We need a lid for the underside of a drone's folding arm, 400,000 a year. Take u outward from the arm's upright pivot, and heights from the ground.

The arm's beam ends at 26.4. It is 13.8 mm wide at u 2, 0.092 mm less per mm outward, with 1.1 mm walls and a hub of 5.9 radius. Its two dowels reach 25.7 from u 3.3 to 7.3; a boss for a 1.4 mm screw ends at 25.6, u 18.8.

The hub turns on a 5.4 mm journal, over a floor at 24.4. Inside, a spring (4.4 mm across, axis at 29.6, u 5.7 to 14.7) and two plungers must not drop: undersides at 27.4 near u 8, where the plunger is 8.6 mm across, and 27.0 from u 15 to 23, where it is 8.4 mm across. Two 0.8 mm leads run below.

A pod hinged at u 27, height 28.7, folds down with up to 170 N mm and must stop at u 24.4.

A shallow ABS tray does it, moulded in a plain two-part mould, with its underside at 24.5 and a 1.1 mm wall. The hub's hole is 5.65 mm, which leaves 0.25 mm of play on the journal.

Ledges along both sides rise to 0.1 mm below each plunger, and a 1 mm rib does the same for the spring. The leads have the floor between the ledges.

The outer end is cut square at u 24.4 and is itself the pod's stop. The floor there is 3.65 mm below the hinge, so 170 N mm becomes 47 N, and the cover is pushed toward the pivot. I don't leave that to the screw: the inner ledges start at u 7.4, right behind the beam's dowels, and bear on them. One 1.7 mm hole takes the screw at u 18.8. Two small slots on the centreline vent the arm.

The model, in CadQuery:

```python
"""Arm undercover."""

import cadquery as cq

BEAM_WALL = 1.1
DRAFT = 2.0
SMALL_CLEAR = 1.7
HINGE_U = 27
HINGE_Z = 28.7
JOURNAL_D = 5.4
FOLD_PLAY = 0.25
ARM_BOTTOM = 24.5
ARM_SEAM = 26.4
ARM_EDGE = 1.5
ARM_FLOOR = ARM_BOTTOM + BEAM_WALL
HUB_R, SHOULDER_U, ARM_HALF, ARM_TAPER, ARM_END = 5.9, 2, 6.9, 0.046, 34
VENT_U = (16.3, 21.3, 27.4)
VENT_SIZE = (2.1, 1.2)
ARM_SCREW_U = 18.8
NECK = 2.6
SPRING_D = 4.4
SPRING_U = (5.7, 14.7)
SPRING_Z = 29.6
PLUNGER_HALF = 3.3
PLUNGER_Z = 27.4
JAW_U = (3.3, 7.4)
SLIDE_PLAY = 0.1
TINE_HALF = 1.7
TINE_END = 23


def level(z):
    return cq.Workplane("XY", origin=(0, 0, z))


def arm_half(u):
    return ARM_HALF - (u - SHOULDER_U) * ARM_TAPER


def arm_skin(inset=0.0):
    """The undercover, moved in by inset: a tapered bar on a round hub."""
    depth, end = ARM_SEAM - ARM_BOTTOM - inset, ARM_END + 3
    plan = level(ARM_SEAM).polyline([
        (SHOULDER_U, -ARM_HALF), (end, -arm_half(end)), (end, arm_half(end)), (SHOULDER_U, ARM_HALF),
    ]).close()
    if inset:
        plan = plan.offset2D(-inset, "intersection")
    bar = plan.extrude(-depth, taper=1).faces("<Z").edges("<Y or >Y").fillet(ARM_EDGE - inset)
    hub = level(ARM_SEAM).circle(HUB_R - inset).extrude(-depth, taper=1)
    return bar.union(hub)


def ledges(u0, u1, v, top):
    """A ledge in two blocks: the upper fits between the beam's walls, the lower runs into the cover's own wall."""
    def plan(z, wall):
        return level(z).polyline([(u0, v), (u1, v), (u1, arm_half(u1) - wall), (u0, arm_half(u0) - wall)]).close()

    upper = plan(ARM_SEAM, BEAM_WALL + 0.03).extrude(top - ARM_SEAM, taper=DRAFT)
    lower = plan(ARM_FLOOR, 0.8).extrude(ARM_SEAM - ARM_FLOOR)
    return lower.union(upper)


cover = arm_skin().cut(arm_skin(BEAM_WALL))

# this end stops the folded pod
neck = HINGE_U - NECK
cover = cover.cut(
    cq.Workplane("XY", origin=(neck, 0, ARM_BOTTOM))
    .box(ARM_END + 5 - neck, 2 * ARM_HALF, ARM_SEAM - ARM_BOTTOM, centered=(False, True, False))
)

# Ledges under the two plungers, the first against the beam's dowels, and a rib under the spring
for ledge in (
    ledges(JAW_U[1], JAW_U[1] + 2.4, PLUNGER_HALF - 0.6, PLUNGER_Z - SLIDE_PLAY),
    ledges(SPRING_U[1] - 1, TINE_END, PLUNGER_HALF + 0.2, HINGE_Z - TINE_HALF - SLIDE_PLAY),
):
    cover = cover.union(ledge).union(ledge.mirror("XZ"))

rib_u = (SPRING_U[0] + 0.5, SPRING_U[1] - 2)
cover = cover.union(
    level(ARM_FLOOR)
    .center(sum(rib_u) / 2, 0)
    .rect(rib_u[1] - rib_u[0], 1)
    .extrude(SPRING_Z - SPRING_D / 2 - SLIDE_PLAY - ARM_FLOOR, taper=DRAFT)
)

# Journal, screw and vents through the floor
cover = cover.cut(level(ARM_BOTTOM).circle((JOURNAL_D + FOLD_PLAY) / 2).extrude(BEAM_WALL))
cover = cover.cut(level(ARM_BOTTOM).center(ARM_SCREW_U, 0).circle(SMALL_CLEAR / 2).extrude(BEAM_WALL))
cover = cover.cut(
    level(ARM_BOTTOM)
    .pushPoints([(VENT_U[0] - 0.3, 0), (VENT_U[1] + 0.3, 0)])
    .slot2D(*VENT_SIZE)
    .extrude(BEAM_WALL)
)

result = cover
```
